Carries a gear motor's rotor and output. Datum: rotor axis; x from the can's seam, z up, y toward the plate. Sizes in mm.

- Can: 60/57; four 8.4 tabs, first at 75° from y toward z; key pin 2, at −15°, x −3.7.
- Ball bearing: 24 × 6, from x 5.
- Worm: 11.6, to x 43. Nose bush: 9, to x 50.3.
- Output axis: x 30.5, z 23.5.
- Bearing cup: 32, rim at y −20.2, lugs 16 above and below.
- Wheel guard: 42, two 2.6 lugs at (x, z) (47.9, 36.1), (42.2, 41.5), astride the pocket's corner, stop at y −7.
- Cover: y 23.5, pilot 41.95 to y 16; M3 at (x, z) (11.4, 43.7), (12, 5).
- End shield: seat at x 7; M3 at y ±17.6, z −5.2.
- Sockets and grommet: 8 mm holes at (y, z) (±6, 41.5), (−10, 18).
- Plate: y 37; M5 at (x, z) (48.5, 42.4), (5.5, −5.5), (25.5, −5.5).
- Loads: 7 N m, 200 N sideways, 379 N rotor thrust.
- Indoors, IP30; 30,000 a year.

Two axes at right angles have to hold their places in one body, so I cast it in A380 and machine only what fits something. Two slides core the barrel and the upper front corner.

Bearing seat, worm tunnel and nose seat are bored in line from the seam. The bearing's front shoulder takes 379 N on roughly 120 mm², about 3 MPa. The wheel chamber opens toward the plate, so the wheel can enter after the rotor. It is bored with the cup seat, which keeps them coaxial.

Walls are about 2 mm: 1.7 to 2.1 round the 42 mm chamber and 1.7 round the 12.2 mm tunnel. The spigot is 57.1 mm, a 0.1 mm press in the can, with four shallow pockets for the staked tabs.

Three bosses rise to one face at y 37, with M5 threads 8 mm deep. Drafted cores leave stock where seats are bored. Spot faces give sockets, grommet and shield posts flat seats.

CAD program (FreeCAD, mm):

```python
"""Gear housing."""

import FreeCAD as App
import Part
from FreeCAD import Vector
from math import atan2, cos, degrees, hypot, radians, sin, tan

OUTPUT_X = 30.5
CENTRES = 23.5
OUTPUT = (OUTPUT_X, CENTRES)
PRESS_COARSE = 0.1  # where a drawn, stamped or moulded face is pressed
LEAD_IN = 0.4
EDGE_BREAK = 0.3
STOCK, BORE_STOCK = 0.4, 0.25
DRAFT = 1  # the gear block's sides lean in by this from the parting
SLIDE_DRAFT = 1.5
CORE_DRAFT = 2
CAN_R = 30
CAN_T = 1.5
CAN_IN = CAN_R - CAN_T
TABS = 4
TAB_ANGLE = 75
NOTCH_L = 2
KEY_ANGLE = TAB_ANGLE - 90  # a pin in a slot through the tab nearest the plate clocks the can to the housing
KEY_X = -3.7
KEY_D = 2
BARREL_X, BARREL_CROWN, BARREL_FILLET = 32, 0.6, 0.8
BLOCK_X, BLOCK_TOP, BLOCK_R, BLOCK_Y = 7.5, 47.5, 23.1, 27
BLOCK_CORNER, BLOCK_FILLET, ROOT_FILLET, WEB_FILLET, WEB_FILLET_ARC = 1.3, 0.7, 1.4, 1, 64
RECESS_Y, RECESS_R, RECESS_SLOPE = 21, 19.4, 15
OPENING_D = 28.5
TUNNEL_R, TUNNEL_X = 7.8, 53.2
SCALLOP_R, SCALLOP_AT, SCALLOP_ANGLES, SCALLOP_X, SCALLOP_LIP = 4.6, 28, (213.5, 326.5), 26, 2
SOCKET_Y, SOCKET_Z, SOCKET_X = 6, 41.5, 7.9
WALL = 2
SPIGOT_X, SPIGOT_BORE = -6, 26.5
STAKE_FLOOR_R, STAKE_ARC, STAKE_END_R = 28, 14, 10
FRONT_WALL_X = 29.5
BULKHEAD_Z, SHELF_X = 13, 5.3
BEARING_X, BEARING_BOSS_R, GREASE_R = 5, 15, 10.3
TUNNEL_BORE, TUNNEL_BORE_X = 12.2, 43.5
TUNNEL_PILOT, TUNNEL_PILOT_X, TUNNEL_CORE_D = 8.7, 51, 8.4
CHAMBER_D, CHAMBER_Y, FLOOR_Y = 42, -7, 16
JOINT_Y = 23.5
POCKET_X, POCKET_END_X, POCKET_TOP = 11.5, 51.4, 45.3
CORNER_CORE, CORNER_CORE_R = (17.2, 42.5), 1.5
FRONT_CORE, FRONT_CORE_L, FRONT_CORE_W, FRONT_CORE_X = (-2, 42.4), 45, 4.6, 46.3
POST_R, RIB_T, RIB_X, RIB_ANGLES = 3.4, 2.4, 18, (240, 300)
COVER_SCREWS = [(11.4, 43.7), (12, 5)]
SHIELD_SCREWS, POST_X, POST_FACE_D = [(-17.6, -5.2), (17.6, -5.2)], 7, 7.8
MOUNTS, MOUNT_BOSS_R, MOUNT_Y = [(48.5, 42.4), (5.5, -5.5), (25.5, -5.5)], 4.6, 37
PORT_D, PORT_FACE_D, PORT_DEPTH = 8, 10.2, 8
GROMMET_Y, GROMMET_Z = -10, 18
M3, M3_DRILL, M3_CLEAR, M3_THREAD, M3_DEPTH = 3, 2.5, 3.4, 7.5, 8.5
SUNK_HEAD_D = 6.72  # ISO 10642 M3
M5, M5_DRILL, M5_THREAD, M5_DEPTH = 5, 4.2, 8, 9.5
DRILL_POINT = 140
CUP_SEAT_D = 32
CUP_RIM_Y = 20.2
LUG_R, LUG_L, LUG_PLAY = 1.3, 2.2, 0.25
COVER_GAP, COVER_ROOM_CORNER = 0.3, 4.5
NOSE_X = 50.3
BEARING_D = 24
BEARING_W = 6
NOSE_SEAT_D = 9
ORIGIN, X_AXIS, Y_AXIS, Z_AXIS = Vector(0, 0, 0), Vector(1, 0, 0), Vector(0, 1, 0), Vector(0, 0, 1)


def polar(radius, angle):
    return radius * cos(radians(angle)), radius * sin(radians(angle))


SOCKETS = [(side * SOCKET_Y, SOCKET_Z) for side in (-1, 1)]
PORTS = [*SOCKETS, (GROMMET_Y, GROMMET_Z)]
LUGS = [(0, side * CUP_SEAT_D / 2) for side in (-1, 1)]


def across_rotor(x):
    """The plane square to the rotor at x; its coordinates are (y, z)."""
    return App.Placement(Vector(x, 0, 0), App.Rotation(Vector(1, 1, 1), 120))


def across_output(y):
    """The plane square to the output at y; its coordinates are (x, z), and it faces -y."""
    return App.Placement(Vector(0, y, 0), App.Rotation(X_AXIS, 90))


def turn(angle):
    """A turn within a plane."""
    return App.Placement(ORIGIN, App.Rotation(Z_AXIS, angle))


def stroke(plane, *points):
    """A line through two points (u, v) of the plane, or an arc through three."""
    curve = Part.LineSegment if len(points) == 2 else Part.Arc
    return curve(*[plane.multVec(Vector(*point)) for point in points]).toShape()


def outline(corners, plane=App.Placement(), inset=0):
    """A wire through corners (u, v), or (u, v, radius) where the corner is rounded.

    With an inset, the sides of a counterclockwise outline move inward by it.
    """
    points = [Vector(*corner[:2]) for corner in corners]
    bends = []
    for i, corner in enumerate(corners):
        along = (points[i] - points[i - 1]).normalize()
        onward = (points[(i + 1) % len(points)] - points[i]).normalize()
        inward = Vector(-along.y - onward.y, along.x + onward.x, 0)
        point = points[i] + inward * (inset / (1 + along.dot(onward)))
        if len(corner) == 2:
            bends.append([point])
            continue
        convex = along.cross(onward).z > 0
        radius = corner[2] - inset if convex else corner[2] + inset
        half = along.getAngle(onward) / 2
        trim = radius * tan(half)
        middle_point = point + (onward - along).normalize() * (radius / cos(half) - radius)
        bends.append([point - along * trim, middle_point, point + onward * trim])
    edges = []
    for i, bend in enumerate(bends):
        edges.append(stroke(plane, bends[i - 1][-1], bend[0]))
        if len(bend) == 3:
            edges.append(stroke(plane, *bend))
    return Part.Wire(edges)


def drafted(corners, plane, length, taper):
    """An outline extruded by length along the plane's normal, its sides leaning in by taper."""
    end = plane * App.Placement(Vector(0, 0, length), App.Rotation())
    inset = abs(length) * tan(radians(taper))
    return Part.makeLoft([outline(corners, plane), outline(corners, end, inset)], True, True)


def drafted_pins(plane, places, radius, length, taper, seam=0):
    """Round pins at places (u, v), extruded by length along the plane's normal, narrowing by taper."""
    tip = radius - abs(length) * tan(radians(taper))
    low, high = (radius, tip) if length > 0 else (tip, radius)
    pins = []
    for u, v in places:
        pin = Part.makeCone(low, high, abs(length), Vector(u, v, min(length, 0)))
        pins.append(pin.rotated(Vector(u, v, 0), Z_AXIS, seam).transformed(plane.toMatrix()))
    return pins


def middle(edge):
    return edge.valueAt((edge.FirstParameter + edge.LastParameter) / 2)


def off_axis(edge):
    return hypot(middle(edge).y, middle(edge).z)


def on_barrel(edge):
    return abs(off_axis(edge) - CAN_R) < 0.01


def block_outline():
    return [(BLOCK_X, CENTRES - BLOCK_R), (OUTPUT_X + BLOCK_R, CENTRES - BLOCK_R, BLOCK_R),
            (OUTPUT_X + BLOCK_R, BLOCK_TOP, BLOCK_CORNER), (BLOCK_X, BLOCK_TOP, BLOCK_CORNER)]


def gear_block():
    half = drafted(block_outline(), across_output(0), BLOCK_Y, DRAFT)
    half = half.makeFillet(BLOCK_FILLET, [e for e in half.Edges if middle(e).y < 0.1 - BLOCK_Y])
    return half.fuse(half.mirror(ORIGIN, Y_AXIS))


def worm_tunnel():
    front, top = across_rotor(FRONT_WALL_X), CENTRES + 2
    section = Part.Wire([stroke(front, (-TUNNEL_R, 0), (0, -TUNNEL_R), (TUNNEL_R, 0)),
                         stroke(front, (TUNNEL_R, 0), (TUNNEL_R, top)),
                         stroke(front, (TUNNEL_R, top), (-TUNNEL_R, top)),
                         stroke(front, (-TUNNEL_R, top), (-TUNNEL_R, 0))])
    tunnel = Part.Face(section).extrude(Vector(TUNNEL_X + 1 - FRONT_WALL_X, 0, 0))
    roof = [(0, -CAN_R), (TUNNEL_X - 0.7, -CAN_R), (TUNNEL_X, 0), (TUNNEL_X - 0.7, CAN_R), (0, CAN_R)]
    below = App.Placement(Vector(0, 0, -CAN_R), App.Rotation())
    tunnel = tunnel.common(Part.Face(outline(roof, below)).extrude(Vector(0, 0, 2 * CAN_R)))
    tunnel = tunnel.makeFillet(BARREL_FILLET, [e for e in tunnel.Edges if middle(e).x > TUNNEL_X - 1 and abs(middle(e).y) > 4])
    centre = Vector(OUTPUT_X, 0, CENTRES)
    for side in (-1, 1):
        foot, wall = side * (TUNNEL_R - 0.02), BLOCK_R - (TUNNEL_R + 2.5) * tan(radians(DRAFT))
        blend = [(wall - 1, foot - side), (wall + 1.1, foot - side), (wall + 1.1, foot), (wall, foot, WEB_FILLET),
                 (wall, foot + 1.5 * side), (wall - 1, foot + 1.5 * side)]
        web = Part.Face(outline(blend, App.Placement(centre, App.Rotation(Y_AXIS, 90))))
        tunnel = tunnel.fuse(web.revolve(centre, Vector(0, -1, 0), WEB_FILLET_ARC))
    return tunnel


def housing_skin():
    """Barrel, gear block and worm tunnel as one solid, with stock on the seam face and the mounting bosses."""
    barrel = [(-STOCK, 0), (BARREL_X + BARREL_CROWN, 0), (BARREL_X, -CAN_R), (-STOCK, -CAN_R)]
    skin = Part.Face(outline(barrel, across_output(0))).revolve(ORIGIN, X_AXIS, 360)
    for angle in SCALLOP_ANGLES:
        scallop = Part.makeCone(SCALLOP_R, SCALLOP_R + 0.3, BARREL_X + 1 - SCALLOP_X, Vector(SCALLOP_AT, 0, 0))
        skin = skin.cut(scallop.transformed((across_rotor(SCALLOP_X) * turn(angle)).toMatrix()))
    skin = skin.makeFillet(SCALLOP_LIP, [e for e in skin.Edges if on_barrel(e) and SCALLOP_X + 1 < middle(e).x < BARREL_X - 1])
    skin = skin.makeFillet(BARREL_FILLET, [e for e in skin.Edges if middle(e).x > BARREL_X - 0.1 and off_axis(e) > 20])
    skin = skin.fuse(gear_block())
    skin = skin.makeFillet(ROOT_FILLET, [e for e in skin.Edges
                                         if on_barrel(e) and all(abs(v.X - BLOCK_X) < 0.6 for v in e.Vertexes)])
    skin = skin.fuse(worm_tunnel())
    skin = skin.cut(drafted_pins(across_output(-RECESS_Y), [OUTPUT], RECESS_R, 10, -RECESS_SLOPE))
    skin = skin.cut(drafted(cover_room(0.6), across_output(CAN_R + 1), CAN_R + 1 - JOINT_Y - STOCK, 3))
    skin = skin.fuse(drafted_pins(across_output(JOINT_Y), MOUNTS, MOUNT_BOSS_R, JOINT_Y - MOUNT_Y - STOCK, DRAFT))
    return skin.cut(drafted_pins(across_output(MOUNT_Y + STOCK), MOUNTS, M5_DRILL / 2 - BORE_STOCK, M5_DEPTH, CORE_DRAFT))


def front_core():
    """Hollows the corner under the upper mounting boss, from the block's front."""
    start = OUTPUT_X + BLOCK_R + 1
    u, v = FRONT_CORE
    left, right = u - (FRONT_CORE_L - FRONT_CORE_W) / 2, u + (FRONT_CORE_L - FRONT_CORE_W) / 2
    slots = []
    for x in (start, FRONT_CORE_X):
        plane = across_rotor(x)
        r = FRONT_CORE_W / 2 - (start - x) * tan(radians(2 * CORE_DRAFT))
        slots.append(Part.Wire([stroke(plane, (right, v - r), (right + r, v), (right, v + r)),
                                stroke(plane, (right, v + r), (left, v + r)),
                                stroke(plane, (left, v + r), (left - r, v), (left, v - r)),
                                stroke(plane, (left, v - r), (right, v - r))]))
    return Part.makeLoft(slots, True, True)


def cover_room(margin=0):
    """The outline of what is left free for the cover, toward the plate."""
    left, low = BLOCK_X - COVER_GAP - margin, CENTRES - BLOCK_R - COVER_GAP - margin
    return [(left, low, COVER_ROOM_CORNER + margin), (2 * CAN_R, low), (2 * CAN_R, 2 * CAN_R), (left, 2 * CAN_R)]


def wheel_room():
    """The cored room for the wheel, the leads and the bearing cup, open toward the plate."""
    mouth = JOINT_Y + 1
    post_x, post_z = COVER_SCREWS[0][0] + M3, COVER_SCREWS[0][1] - M3
    boss_x, boss_z = (c - MOUNT_BOSS_R - 0.1 for c in MOUNTS[0])
    pocket = [(POCKET_X, CENTRES, 2), (POCKET_END_X, CENTRES, 2), (POCKET_END_X, boss_z, 2), (boss_x, boss_z), (boss_x, POCKET_TOP, 2),
              (post_x, POCKET_TOP, 2), (post_x, post_z, 1), (POCKET_X, post_z, 1.5)]
    room = drafted(pocket, across_output(mouth), mouth + FLOOR_Y, DRAFT)
    room = room.fuse(drafted_pins(across_output(mouth), [OUTPUT], CHAMBER_D / 2 - BORE_STOCK, mouth + FLOOR_Y, DRAFT, 90))
    room = room.removeSplitter()
    room = room.makeFillet(0.5, [e for e in room.Edges if middle(e).y < 0.01 - FLOOR_Y])
    room = room.fuse(drafted_pins(across_output(0.5 - FLOOR_Y), [CORNER_CORE], CORNER_CORE_R,
                                  BLOCK_Y - WALL - FLOOR_Y + 0.5, CORE_DRAFT))
    floor = across_output(-FLOOR_Y)
    for diameter, depth in ((CUP_SEAT_D, CUP_RIM_Y - STOCK), (OPENING_D, RECESS_Y)):
        room = room.fuse(drafted_pins(floor, [OUTPUT], diameter / 2 - BORE_STOCK, depth - FLOOR_Y, CORE_DRAFT))
    for u, v in LUGS:
        room = room.fuse(drafted_pins(floor, [(OUTPUT_X + u, CENTRES + v)], LUG_R + LUG_PLAY, LUG_L + LUG_PLAY, CORE_DRAFT,
                                      -90 if v > 0 else 90))
    return room.removeSplitter()


def barrel_room():
    """The cored room inside the barrel, round the wheel's wall, the bearing boss and the posts."""
    front = across_rotor(FRONT_WALL_X)
    room = drafted_pins(across_rotor(SPIGOT_X), [(0, 0)], SPIGOT_BORE, FRONT_WALL_X - SPIGOT_X, SLIDE_DRAFT)[0]
    wheel_wall = Part.makeCylinder(CHAMBER_D / 2 + 1.8, 2 * CAN_R, Vector(OUTPUT_X, -CAN_R, CENTRES), Y_AXIS)
    bulkhead = [(BLOCK_X, BULKHEAD_Z), (OUTPUT_X, BULKHEAD_Z - 4), (OUTPUT_X, CAN_R), (BLOCK_X, CAN_R)]
    room = room.cut(wheel_wall)
    room = room.cut(Part.Face(outline(bulkhead, across_output(-CAN_R))).extrude(Vector(0, 2 * CAN_R, 0)))
    # wall under the cover's lower ear, and the boss for its screw
    screw_x, screw_z = COVER_SCREWS[1]
    shelf = [(JOINT_Y - WALL - 0.4, -WALL - 0.6, 1.5), (CAN_R, -WALL - 0.6), (CAN_R, CENTRES), (JOINT_Y - WALL - 0.4, CENTRES)]
    room = room.cut(drafted(shelf, front, SHELF_X - FRONT_WALL_X, SLIDE_DRAFT))
    boss = [(11, screw_z - POST_R, 1.5), (CAN_R, screw_z - POST_R), (CAN_R, screw_z + POST_R), (11, screw_z + POST_R, 1.5)]
    room = room.cut(drafted(boss, front, screw_x - 3 - FRONT_WALL_X, SLIDE_DRAFT))
    for places, radius, top in (([(0, 0)], BEARING_BOSS_R, BEARING_X - STOCK), (SHIELD_SCREWS, POST_R + 0.3, POST_X - STOCK),
                                ([polar(SCALLOP_AT, a) for a in SCALLOP_ANGLES], SCALLOP_R + WALL, SCALLOP_X - WALL)):
        room = room.cut(drafted_pins(front, places, radius, top - FRONT_WALL_X, SLIDE_DRAFT, 270))
    for angles, outer, thick, top in (([degrees(atan2(z, y)) for y, z in SHIELD_SCREWS], hypot(*SHIELD_SCREWS[0]), 2 * RIB_T, POST_X + 0.5),
                                      (RIB_ANGLES, CAN_R, RIB_T, RIB_X)):
        inner, half = BEARING_D / 2, (thick + 0.6) / 2
        rib = [(inner, -half), (outer, -half), (outer, half), (inner, half)]
        for angle in angles:
            room = room.cut(drafted(rib, front * turn(angle), top - FRONT_WALL_X, SLIDE_DRAFT))
    for radius, end, draft_angle in ((BEARING_D / 2 - BORE_STOCK, BEARING_X + BEARING_W - STOCK, CORE_DRAFT),
                                     (GREASE_R, FRONT_WALL_X, SLIDE_DRAFT)):
        room = room.fuse(drafted_pins(across_rotor(BEARING_X - STOCK), [(0, 0)], radius, end - BEARING_X + STOCK, draft_angle))
    room = room.fuse(drafted_pins(front, [(0, 0)], TUNNEL_CORE_D / 2, NOSE_X - FRONT_WALL_X, SLIDE_DRAFT))
    return room.removeSplitter()


def tapped_hole(major, drill, thread, depth):
    """The room of a blind tapped hole along +z, with the drill's point."""
    point = drill / 2 / tan(radians(DRILL_POINT / 2))
    profile = [(0, 0), (major / 2, 0), (major / 2, thread), (drill / 2, thread), (drill / 2, depth), (0, depth + point)]
    return Part.Face(outline(profile, across_output(0))).revolve(ORIGIN, Z_AXIS, 360)


def cast_spigot():
    return drafted_pins(across_rotor(-STOCK), [(0, 0)], CAN_IN + 1.5 * STOCK, SPIGOT_X + STOCK, CORE_DRAFT)[0]


def housing_casting():
    casting = housing_skin().fuse(cast_spigot())
    casting = casting.cut(barrel_room())
    casting = casting.cut(wheel_room())
    return casting.cut(front_core())


spigot, seat = CAN_IN + PRESS_COARSE / 2, BEARING_D / 2
cone = (TUNNEL_BORE - NOSE_SEAT_D) / 2 / tan(radians(DRILL_POINT / 2))
output_axis = App.Placement(Vector(OUTPUT_X, 0, CENTRES), App.Rotation(Y_AXIS, -90))
housing = housing_casting()

# spigot and seam face, a pocket for each of the can's tabs, and the key pin's hole
turned = [(SPIGOT_X, spigot - LEAD_IN), (SPIGOT_X + LEAD_IN, spigot), (0, spigot), (0, CAN_R + 1), (SPIGOT_X, CAN_R + 1)]
housing = housing.cut(Part.Face(outline(turned)).revolve(ORIGIN, X_AXIS, 360))
seam_plane = across_rotor(0)
sweep_r, outer_r, half_arc = STAKE_FLOOR_R + STAKE_END_R, STAKE_FLOOR_R + 2 * STAKE_END_R, STAKE_ARC / 2
end_u, end_v = (a + b for a, b in zip(polar(sweep_r, half_arc), polar(STAKE_END_R, half_arc + 90)))
tab_slot = Part.Wire([
    stroke(seam_plane, polar(STAKE_FLOOR_R, -half_arc), (STAKE_FLOOR_R, 0), polar(STAKE_FLOOR_R, half_arc)),
    stroke(seam_plane, polar(STAKE_FLOOR_R, half_arc), (end_u, end_v), polar(outer_r, half_arc)),
    stroke(seam_plane, polar(outer_r, half_arc), (outer_r, 0), polar(outer_r, -half_arc)),
    stroke(seam_plane, polar(outer_r, -half_arc), (end_u, -end_v), polar(STAKE_FLOOR_R, -half_arc))])
tab_pocket = Part.Face(tab_slot).extrude(Vector(-NOTCH_L, 0, 0))
for i in range(TABS):
    housing = housing.cut(tab_pocket.rotated(ORIGIN, X_AXIS, TAB_ANGLE + i * 360 / TABS))
housing = housing.cut(Part.makeCylinder(KEY_D / 2, CAN_R, Vector(KEY_X, 0, 0), Vector(0, *polar(1, KEY_ANGLE))))

# bearing boss and seat, worm tunnel and nose bush seat, in line
bored = [(0, 0), (0, BEARING_BOSS_R), (BEARING_X, BEARING_BOSS_R),
         (BEARING_X, seat + LEAD_IN), (BEARING_X + LEAD_IN, seat), (BEARING_X + BEARING_W, seat),
         (BEARING_X + BEARING_W, TUNNEL_BORE / 2), (TUNNEL_BORE_X, TUNNEL_BORE / 2), (TUNNEL_BORE_X + cone, NOSE_SEAT_D / 2),
         (NOSE_X, NOSE_SEAT_D / 2), (NOSE_X, TUNNEL_PILOT / 2), (TUNNEL_PILOT_X, TUNNEL_PILOT / 2), (TUNNEL_PILOT_X, 0)]
housing = housing.cut(Part.Face(outline(bored)).revolve(ORIGIN, X_AXIS, 360))

# mounting face, cover joint, wheel chamber and cup seat
housing = housing.cut(Part.makeBox(2 * CAN_R, 2, 3 * CAN_R, Vector(0, MOUNT_Y, -CAN_R)))
joint = Part.Face(outline(cover_room(), across_output(JOINT_Y))).extrude(Vector(0, CAN_R - JOINT_Y, 0))
joint = joint.cut(Part.makeCylinder(MOUNT_BOSS_R, CAN_R - JOINT_Y, Vector(MOUNTS[0][0], JOINT_Y, MOUNTS[0][1]), Y_AXIS))
housing = housing.cut(joint)
chamber = [(0, JOINT_Y), (CHAMBER_D / 2 + LEAD_IN, JOINT_Y), (CHAMBER_D / 2, JOINT_Y - LEAD_IN),
           (CHAMBER_D / 2, CHAMBER_Y), (CUP_SEAT_D / 2 + LEAD_IN, CHAMBER_Y),
           (CUP_SEAT_D / 2 + LEAD_IN, -FLOOR_Y), (CUP_SEAT_D / 2, -FLOOR_Y - LEAD_IN), (CUP_SEAT_D / 2, -CUP_RIM_Y),
           (OPENING_D / 2, -CUP_RIM_Y), (OPENING_D / 2, -RECESS_Y - 1), (0, -RECESS_Y - 1)]
housing = housing.cut(Part.Face(outline(chamber, output_axis)).revolve(output_axis.Base, Y_AXIS, 360))

# spot-faced ports for sockets and grommet
for y, z in PORTS:
    housing = housing.cut(Part.makeCylinder(PORT_D / 2, PORT_DEPTH, Vector(SOCKET_X, y, z), X_AXIS))
    housing = housing.cut(Part.makeCylinder(PORT_FACE_D / 2, SOCKET_X, Vector(0, y, z), X_AXIS))

# the end shield's screws pass from the front face through two spot-faced posts
sink_x, sink_r = BARREL_X + EDGE_BREAK, SUNK_HEAD_D / 2 + EDGE_BREAK
for y, z in SHIELD_SCREWS:
    housing = housing.cut(Part.makeCylinder(POST_FACE_D / 2, POST_X, Vector(0, y, z), X_AXIS))
    housing = housing.cut(Part.makeCylinder(M3_CLEAR / 2, BARREL_X, Vector(sink_x - BARREL_X, y, z), X_AXIS))
    housing = housing.cut(Part.makeCone(0, sink_r, sink_r, Vector(sink_x - sink_r, y, z), X_AXIS))
    housing = housing.cut(Part.makeCylinder(sink_r, 1, Vector(sink_x, y, z), X_AXIS))

m3 = tapped_hole(M3, M3_DRILL, M3_THREAD, M3_DEPTH)
for x, z in COVER_SCREWS:
    housing = housing.cut(m3.translated(Vector(x, z, 0)).transformed(across_output(JOINT_Y).toMatrix()))
m5 = tapped_hole(M5, M5_DRILL, M5_THREAD, M5_DEPTH)
for x, z in MOUNTS:
    housing = housing.cut(m5.translated(Vector(x, z, 0)).transformed(across_output(MOUNT_Y).toMatrix()))

result = housing.removeSplitter()
Part.show(result)
```
